- The centre of a small quadcopter: it joins four rotor tubes and carries the deck above and a circuit board below.
- Datum: the point where the tubes' axes meet, z up.
- Tubes: carbon fibre, 6 mm outside and 4.8 mm inside, in one plane at 45° to the nose. Each starts 16 mm from the datum and is bonded in. A 90° V notch, 1.5 mm deep and level across its end, must set its turn about its own axis, because that sets the rotor upright.
- Motor leads pass from the middle into every tube.
- Deck: underside at z = 11. Board: upper face at z = −17. Each takes four 2 mm thread-forming screws at x, y = ±21.
- Load in flight: up to 4.6 N of lift on each tube, 178 mm out.
- Closed body, dry; 20 a year.

Four sockets, a lead way and posts in two directions would need a complicated mould for 20 pieces. Powder-printed PA12 builds them in one piece without supports.

Each socket reaches from 16 to 38 mm out, so it holds 22 mm of tube, with a wall of about 1.75 mm once it is reamed. At its mouth the lift bends the tube by 4.6 x 140 = 644 N mm. The sockets are drilled and reamed to 6.1 mm in one jig, because a printed bore would not hold the four tubes in one plane.

A wedge on each socket's floor fits the tube's notch and sets its turn while the glue cures. The last 4.5 mm of the bore is wider, so the reamer need not cut up to the wedge. The other 17.5 mm is printed at 5.5 mm, which leaves drill and reamer 0.3 mm all round to true up; printed at the finished 6.1 mm, it would leave them nothing. The wider part is printed at 6.5 mm, and the mouth is flared so that a lead-in of 0.3 mm for the tube remains after reaming. A 4.8 mm passage through the wedge keeps the tube open for the leads.

The core is a ring, 30 mm outside and 26 mm inside, which leaves the leads room to spread. The screw positions lie on the tubes' lines, so the 5.5 mm posts grow straight out of the sockets.

The model, in build123d:

```python
"""Hub. Four sockets round an open core; posts reach up to the deck and down to the circuit board"""

from build123d import *

CORNERS = {"front left": (-45, -1, 53), "rear left": (45, 1, -40), "rear right": (135, -1, 44), "front right": (-135, 1, -49.5)}
TUBE_BORE = 4.8
TUBE_START = 16
SOCKET_D, SOCKET_BORE, SOCKET_RELIEF = 9.6, 6.1, 4.5  # reamed for the glued tube, and wider over this length at its floor
SOCKET_PRINT = 5.5  # the bore as printed, which leaves drill and reamer their stock
KEY_DEPTH, KEY_PLAY = 1.5, 0.3  # a V notch across each end of a tube seats on a wedge in the socket, and sets the rotor upright
POCKET_PLAY = 0.4  # across a printed pocket for a bought part
HUB_REACH, HUB_CORE_D, HUB_POST, HUB_POST_D = 38, 30, 21, 5.5
SMALL_PILOT = 1.6
LEAD_IN = 0.3
BODY_TOP = 11
MAIN_Z = -17


def bore(place, d, depth, lead_in=0):
    """A hole that goes down from a place's origin, with the lead-in at its mouth."""
    profile = [(0, 0), (d / 2 + lead_in, 0), (d / 2, -lead_in), (d / 2, -depth), (0, -depth)] if lead_in else [(0, 0), (d / 2, 0), (d / 2, -depth), (0, -depth)]
    return place * turned(profile)


def turned(profile):
    """A round solid about z from its (radius, z) corners."""
    with BuildPart() as solid:
        with BuildSketch(Plane.XZ):
            Polygon(*profile, align=None)
        revolve(axis=Axis.Z)
    return solid.part


def facing(at, way):
    """The place whose z points that way: the mouth of a socket or of a screw's hole."""
    return Plane(at, z_dir=way).location


UP, DOWN = Vector(0, 0, 1), Vector(0, 0, -1)
STANDING = (Align.CENTER, Align.CENTER, Align.MIN)


def tube_socket(length):
    """The hollow of a socket, from the tube's end at x = 0 out to its mouth. It leaves the wedge for the tube's notch standing on its floor."""
    with BuildPart() as hollow:
        add(bore(facing((length, 0, 0), (1, 0, 0)), SOCKET_PRINT, length, LEAD_IN + (SOCKET_BORE - SOCKET_PRINT) / 2))  # the lead-in outlasts the reamer
        add(bore(facing((SOCKET_RELIEF, 0, 0), (1, 0, 0)), SOCKET_BORE + POCKET_PLAY, SOCKET_RELIEF + KEY_PLAY))
        with BuildSketch(Plane.XZ):
            Polygon((KEY_DEPTH, 0), (-KEY_PLAY, KEY_DEPTH + KEY_PLAY), (-KEY_PLAY, -KEY_DEPTH - KEY_PLAY), align=None)
        extrude(amount=SOCKET_D, both=True, mode=Mode.SUBTRACT)
        add(bore(facing((SOCKET_RELIEF, 0, 0), (1, 0, 0)), TUBE_BORE, SOCKET_RELIEF + KEY_PLAY))
    return hollow.part


HUB_POSTS = [(x, y) for x in (-HUB_POST, HUB_POST) for y in (-HUB_POST, HUB_POST)]
BEARINGS = [bearing for bearing, _, _ in CORNERS.values()]

with BuildPart() as hub:
    Cylinder(HUB_CORE_D / 2, SOCKET_D + 1)
    with Locations(*[Rot(0, 0, a) * Rot(0, 90, 0) for a in BEARINGS]):
        Cylinder(SOCKET_D / 2, HUB_REACH, align=STANDING)
    with Locations(*[(x, y, MAIN_Z) for x, y in HUB_POSTS]):
        Cylinder(HUB_POST_D / 2, BODY_TOP - MAIN_Z, align=STANDING)
    Cylinder(HUB_CORE_D / 2 - 2, 2 * SOCKET_D, mode=Mode.SUBTRACT)
    for a in BEARINGS:
        floor = Rot(0, 0, a) * Pos(TUBE_START, 0, 0)
        add([floor * tube_socket(HUB_REACH - TUBE_START), bore(floor * Rot(0, 90, 0), TUBE_BORE, TUBE_START - 5)], mode=Mode.SUBTRACT)
    add([bore(facing((x, y, z), way), SMALL_PILOT, 5.4) for x, y in HUB_POSTS for z, way in ((BODY_TOP, UP), (MAIN_Z, DOWN))], mode=Mode.SUBTRACT)

result = hub.part
```
